- Bottom of a round grease tray under a pair of spur gears. 100 a year.
- Datum: the large gear's vertical axis, at the top of a boss 184 across. The boss holds a bearing of 150 outside diameter, flush with its top; the gear's hub goes down into it.
- A gearbox 110 square stands with its top level with the boss, centred at x = 171. Its shaft, 32 across, comes up there.
- Threads ready in these two: six M5 on a 168 circle, the first at 30 degrees, and four M5 at x 171 ±30, y ±30.
- The tray's wall, 440 outside and 6 thick, is to be joined on top, tight against grease.
- The small gear starts 9 above the datum, the large one (285 across) 10 above.
- It carries only a few kilograms of grease.

Height is scarce here: 9 mm from the boss to the first gear. A 5 mm sheet leaves 4 under the small gear. Low button heads, 2.75 high, pass under the large gear with 2.25 to spare.

The disc is 448 mm across, 4 more all round than the wall, which gives the weld a ledge. S235 is chosen for that weld, and laser cutting makes outline and holes in one go.

The middle opening is 152, just clear of the bearing. The second, at x = 171, is 44 and leaves 6 all round the shaft. Ten 5.5 mm holes match the threads in boss and gearbox, so the sheet is clamped round both openings, where liquid gasket seals it.

The model, in FreeCAD:

```python
"""Tub floor."""

import math
import FreeCAD as App
import Part
from FreeCAD import Vector

INDEX_MODULE = 3
INDEX_PINION_TEETH = 21
CENTRE_TEETH = 93
GEARBOX_X = INDEX_MODULE * (INDEX_PINION_TEETH + CENTRE_TEETH) / 2
GEARBOX_JOURNAL = 32
GEAR_BEARING = (120, 150, 16)  # 6824
GEAR_SEAT = GEAR_BEARING[1]
TUB_R = 220
TUB_FLOOR_T = 5
TUB_SCREW_R = 84
TUB_SCREW = 30
CLEAR = {3: 3.4, 4: 4.5, 5: 5.5, 6: 6.6, 8: 9, 10: 11, 12: 13.5, 16: 17.5, 20: 22}


def polar(r, angle):
    return (r * math.cos(math.radians(angle)), r * math.sin(math.radians(angle)))


def circle_of(r, count, start=0):
    return [polar(r, start + 360 * k / count) for k in range(count)]


def corners(x, y, about=(0, 0)):
    return [(about[0] + a * x, about[1] + b * y) for a, b in ((1, 1), (-1, 1), (-1, -1), (1, -1))]


TUB_SCREWS = circle_of(TUB_SCREW_R, 6, 30) + corners(TUB_SCREW, TUB_SCREW, (GEARBOX_X, 0))


def make_tub_floor():
    """It lies on the middle boss and on the gearbox; their liquid gasket is no piece"""
    floor = Part.makeCylinder(TUB_R + 4, TUB_FLOOR_T)
    holes = [(0, 0, GEAR_SEAT / 2 + 1), (GEARBOX_X, 0, GEARBOX_JOURNAL / 2 + 6)]
    holes += [(x, y, CLEAR[5] / 2) for x, y in TUB_SCREWS]
    return floor.cut([Part.makeCylinder(r, TUB_FLOOR_T + 2, Vector(x, y, -1)) for x, y, r in holes])


result = make_tub_floor()
Part.show(result)
```
